- Carries the terminal block above the core of an open-frame transformer and ties it to two steel brackets.
- Datum: the middle of the block's sole, x along the block.
- Brackets: flat flanges 14 mm wide, centred on x = -40 and 40, each with a tapped M3 hole on the block's centreline.
- Block: nylon, sole 65 x 21 mm. Two M3 screws come down through it at x = -27 and 27 and reach 3.2 mm below the sole.
- The core's top is 3.7 mm below the plate's underside.
- Fitters lean on a screwdriver with 150 N. The worst terminal for the plate is at x = 5.5.
- Room: 110 mm along x. An earth screw's washer begins 18.5 mm behind the centreline.
- Exposed metal must be earthed. The bracket at x = -40 is; the other relies on this part for its earth. The cabinet is dry.
- 6,000 a year.

This is a flat bridge between two brackets, and it has to conduct to earth, so I make it from DC01 steel, zinc plated. At 6,000 a year a progressive die pierces, taps and blanks it, with no bends.

The block's screws end here, and 3.7 mm above the core leaves no room to hold nuts. The plate is therefore tapped M3 at 54 mm centres. A thickness of 1.52 mm gives three pitches of thread without drawn collars. The end holes, 80 mm apart, are 3.4 mm, so the screws find the brackets' threads.

It is 96 mm long, to cover both flanges, and 20 mm wide, so its long edges stay 0.5 mm inside the block's.

The screwdriver is the hard case. Even clamped rigidly at flange edges 66 mm apart, the plate alone would see 150 x 27.5 x 38.5² / 66² = 1,400 N·mm, or 182 MPa. Soft DC01 may yield at 140 MPa. The block shares the bending, but any lasting set is to be tested.

The model, in FreeCAD:

```python
"""Terminal plate. The origin is the middle of its underside, 1.52 mm below the block's sole."""

import FreeCAD as App
import Part
from FreeCAD import Vector

SHEET = 1.52  # 16 gauge
CORNER_R = 1
M3 = 3
M3_CLEAR = 3.4
CORE_W = 96
LEG = CORE_W / 6  # width of the core's outer legs; the brackets are centred on them
BOLT_X = (CORE_W - LEG) / 2
PLATE_D = 20
BLOCK_SCREW_X = 27

plate = Part.makeBox(CORE_W, PLATE_D, SHEET, Vector(-CORE_W / 2, -PLATE_D / 2, 0))
corners = [e for e in plate.Edges if e.BoundBox.ZLength > SHEET / 2]
plate = plate.makeFillet(CORNER_R, corners)

holes = []
for x, hole in (BOLT_X, M3_CLEAR), (BLOCK_SCREW_X, M3):
    for side in (-1, 1):
        holes.append(Part.makeCylinder(hole / 2, SHEET + 2, Vector(side * x, 0, -1)))

result = plate.cut(holes)
Part.show(result)
```
